Job: keep spray and coal dust (IP65) out of the joint between a robot's hull and its hood.

The hull ends in a flat steel rim, 368 × 728 mm outside and 20 mm wide. The hood's 3 mm aluminium ledge comes to rest 2 mm above it, on steel spacers of 7 mm outside diameter round each M4 screw. From the rim's centre, the 22 screws stand at:

- x = ±174.5, y = 352, 247, 142, 37, -68, -173, -204, -278 and -352
- x = ±45, y = ±352

The hood has two halves, with a 2 mm slit between them at y = -192. The joint is opened for every service, and the seal should stay in place while the hood is off. 30 robots a year.

With spacers fixing the gap at 2 mm, the free choices are material and thickness. The ledge is thin and its screws stand up to 130 mm apart, so a stiff rubber would bow it between them. Closed-cell EPDM foam, 3 mm thick, closes by a third with little force and takes up unevenness of the welded rim.

It is one closed ring, laser-cut from sheet, with the rim's own outline and 20 mm width. Having no joint matters most at y = -192, where the hood's slit ends on it.

The 22 holes are 6.7 mm, so the foam grips the 7 mm spacers and ring and spacers stay together when the hood comes off. That grip alone wouldn't hold them to the rim once the screws are out: squeezed foam can cling to the ledge and lift with it, or shift. So the sheet is ordered with a self-adhesive back, and the ring is stuck to the clean rim with its upper face left bare. At least 4.6 mm of foam remains beside every hole. At 30 a year, cutting from the drawing saves a die.

The part in build123d (millimetres):

```python
"""Hull gasket."""

from build123d import *

HULL_X = 182
HULL_Y = 362
RIM_X, RIM_Y, RIM_W = HULL_X + 2, HULL_Y + 2, 20
GASKET_T = 3  # foam with a self-adhesive back, stuck to the rim
SPACER_RING = 7
GASKET_HOLE = SPACER_RING - 0.3
LEDGE_X, LEDGE_Y, LEDGE_END_X = 174.5, 352, 45  # ledge screws
COVER_SCREWS = [(s * LEDGE_X, LEDGE_Y - 105 * k) for s in (-1, 1) for k in range(6)] + [(s * LEDGE_END_X, LEDGE_Y) for s in (-1, 1)]
HEAD_SCREWS = [(s * LEDGE_X, 74 * k - LEDGE_Y) for s in (-1, 1) for k in range(3)] + [(s * LEDGE_END_X, -LEDGE_Y) for s in (-1, 1)]


def rim_outline(hole):
    with BuildSketch(mode=Mode.PRIVATE) as sketch:
        RectangleRounded(2 * RIM_X, 2 * RIM_Y, 3)
        RectangleRounded(2 * (RIM_X - RIM_W), 2 * (RIM_Y - RIM_W), 4, mode=Mode.SUBTRACT)
        with Locations(*COVER_SCREWS, *HEAD_SCREWS):
            Circle(hole / 2, mode=Mode.SUBTRACT)
    return sketch.sketch


with BuildPart() as p:
    extrude(rim_outline(GASKET_HOLE), GASKET_T)

result = p.part
```
